Along each side of a cart, a bundle of cables has to pass the drive wheel under a deck that moves up and down. Please design the carrier for it, one part for both sides.

It rests on two posts with M5 threads, 486 mm apart, whose tops are 163 mm above the floor. They stand 317 mm from the cart's centreline. The drive wheel's outer face is at 295 mm. On the outer side the deck's edge sheet slides up and down at 342.5 mm, reaching down to 180 mm above the floor, and the cables must never touch it. Ribs overhead come down to 202 mm.

The cables weigh about 10 N and are held with ordinary cable ties. Dry air, some vibration. 400 a year.

Between posts 486 mm apart, a flat strip of 1.5 mm sheet, 34 mm wide, would sag about 7.5 mm under 10 N. One edge folded up by 20 mm cuts that to a few hundredths. The same lip faces outward and fences the cables off from the moving sheet, with 8.5 mm between the two.

The inner edge stays open, so that cables can be laid in from the side and branch off anywhere. At 34 mm wide, the strip keeps 5 mm from the wheel's face. The lip's top is 183 mm above the floor, 19 mm under the ribs.

Six slots of 6 × 3 mm, 80 mm apart, take the ties. They lie near the lip, so the bundle is drawn toward the stiff side. The two screw holes are placed evenly about the middle, so the duct can be turned end for end to serve the other side.

It is laser cut from DC01, folded once and zinc plated. Left square, its cut edges would chafe the cables that cross them, as the cart vibrates. So all cut edges, those of the slots and holes too, are broken by 0.4 mm on both faces of the sheet before plating.

The part in CadQuery (millimetres):

```python
"""Cable duct. Carries the cables along a side, well under the deck's ribs; its lip keeps them from the deck's edge sheet.

The origin is the middle of its underside, 163 above the floor and 317 from the cart's centreline; x points outward, y along the cart, z up.
"""

import cadquery as cq

DUCT_W = 34
DUCT_L = 502
DUCT_BOLTS = 486
DUCT_LIP = 20
DUCT_T = 1.5
TIE_SLOT = (6, 3)
TIE_PITCH = 80
EDGE_BREAK = 0.4  # at 45 degrees on all cut edges, before plating: cables cross them
CLEAR = {3: 3.4, 4: 4.5, 5: 5.5, 6: 6.6, 8: 9, 10: 11}  # ISO 273 medium

half = DUCT_W / 2
duct = (
    cq.Workplane("XZ")
    .workplane(offset=-DUCT_L / 2)
    .moveTo(-half, 0)
    .lineTo(half - 2 * DUCT_T, 0)
    .tangentArcPoint((half, 2 * DUCT_T), relative=False)
    .lineTo(half, DUCT_LIP)
    .lineTo(half - DUCT_T, DUCT_LIP)
    .lineTo(half - DUCT_T, 2 * DUCT_T)
    .tangentArcPoint((half - 2 * DUCT_T, DUCT_T), relative=False)
    .lineTo(-half, DUCT_T)
    .close()
    .extrude(DUCT_L)
)
duct = (
    duct.copyWorkplane(cq.Workplane("XY"))
    .pushPoints([(0, -DUCT_BOLTS / 2), (0, DUCT_BOLTS / 2)])
    .circle(CLEAR[5] / 2)
    .cutBlind(DUCT_T)
)
duct = (
    duct.copyWorkplane(cq.Workplane("XY", origin=(half - 7, 0, 0)))  # for cable ties
    .rarray(1, TIE_PITCH, 1, 6)
    .slot2D(*TIE_SLOT, angle=90)
    .cutBlind(DUCT_T)
)
duct = (
    duct.edges()
    .filter(lambda e: e.Length() > DUCT_T + 0.1)  # leaves out the short lines across the sheet's thickness
    .filter(lambda e: e.Length() < DUCT_W or e.Center().x < 0 or e.Center().z > DUCT_LIP - 1)  # and the lines along the bend
    .chamfer(EDGE_BREAK)
)

result = duct
```
